Behind the cross girder of a stone router, a cable chain feeds the moving head. It needs a tray that carries its lower run, its fixed end and the leads that come from the girder's left end.

Datum: girder's rear face y = 0; the first of its threads x = 0, z = 0.

- Girder threads: M6 at x = 0, 355, 710, 1065 and 1420 mm. Their pitch may be out by 1 mm.
- Chain: 74 mm wide and 36 mm high, its middle at y = 47 mm. The fixed bracket is 78 mm wide and its base lies at z = -46 mm, with two M6 screws at x = 758 mm, 22 mm to each side of the middle.
- The lower run lies from there up to x = 1452 mm.
- Leads enter from x = -60 mm.
- Chain and leads weigh about 50 N; the girder accelerates at 2 m/s².
- 200 a year.

Fifty newtons spread over five screws is a light load; what counts is a straight channel that the chain can't climb out of. A folded tray of 2 mm DC01 gives that. It is laser-cut, bent twice and powder coated.

It is 1540 mm long, from x = -60 to 1480 mm, so it catches the leads at one end and still lies under the chain's whole lower run at full travel.

The back is 62 mm high, which puts the screws at about the level of the chain's top. The floor is 96 mm wide overall, which leaves the chain 8 mm on the girder's side and 10 mm in front. The front wall is 30 mm high: it holds the chain in, yet leads can be laid in from above.

The back has slots 10 mm long instead of round holes. They let each M6 screw shift 2 mm either way and so take up the pitch error.

The part in CadQuery (millimetres):

```python
"""X duct.

Drawn along y: the back lies against the girder at x = 0, the left end at y = 0, the underside at z = 0, and the tray runs toward -y.
In the brief's datum a point (x, y, z) of this program lies at (-60 - y, x, z - 48).
"""

import cadquery as cq

PM = (1, -1)
CLEAR = {3: 3.4, 4: 4.5, 5: 5.5, 6: 6.6, 8: 9, 10: 11, 12: 13.5}
EDGE_BREAK = 0.3  # on cut edges that a hand meets
GANTRY_Y = 965
GIRDER_W = 200
GIRDER_BACK = GANTRY_Y + GIRDER_W / 2
CHAIN_SCREW = 22
CHAIN_SCREW_Y = 8
X_CHAIN_Y = 1112
X_CHAIN_FIXED = -30
DUCT_T, DUCT_R, DUCT_W, DUCT_H, DUCT_BACK, DUCT_SLOT_L = 2, 3, 96, 30, 62, 10
X_DUCT = (-840, 700)
X_DUCT_SCREWS = range(-780, 700, 355)
DUCT_SCREW_Z = 48


def cut_edges(piece, t):
    """The straight edges of a bent sheet that run along its narrow, cut faces."""
    narrow = piece.faces("%PLANE").filter(lambda face: 2 * face.Area() / face.outerWire().Length() < t)
    return narrow.edges("%LINE").filter(lambda edge: edge.Length() > 5 * t)


span = (X_DUCT[0] - X_DUCT[1], 0)
screws = [X_DUCT[0] - x for x in X_DUCT_SCREWS]
fixed_end = X_DUCT[0] - X_CHAIN_FIXED - CHAIN_SCREW_Y
chain_off = X_CHAIN_Y - GIRDER_BACK
bend = DUCT_R + DUCT_T

duct = (
    cq.Workplane("XZ")
    .moveTo(0, DUCT_BACK)
    .lineTo(0, bend)
    .tangentArcPoint((bend, 0), relative=False)
    .lineTo(DUCT_W - bend, 0)
    .tangentArcPoint((DUCT_W, bend), relative=False)
    .lineTo(DUCT_W, DUCT_H)
    .lineTo(DUCT_W - DUCT_T, DUCT_H)
    .lineTo(DUCT_W - DUCT_T, bend)
    .tangentArcPoint((DUCT_W - bend, DUCT_T), relative=False)
    .lineTo(bend, DUCT_T)
    .tangentArcPoint((DUCT_T, bend), relative=False)
    .lineTo(DUCT_T, DUCT_BACK)
    .close()
    .extrude(span[1] - span[0])
)
duct = cut_edges(duct, DUCT_T).chamfer(EDGE_BREAK)

slots = (
    cq.Workplane("YZ")
    .pushPoints([(y, DUCT_SCREW_Z) for y in screws])
    .slot2D(DUCT_SLOT_L, CLEAR[6])  # takes up the error in pitch of the beam's threads
    .extrude(DUCT_T)
)
chain_holes = (
    cq.Workplane("XY")
    .pushPoints([(chain_off + i * CHAIN_SCREW, fixed_end) for i in PM])
    .circle(CLEAR[6] / 2)
    .extrude(DUCT_T)
)

result = duct.cut(slots).cut(chain_holes)
```
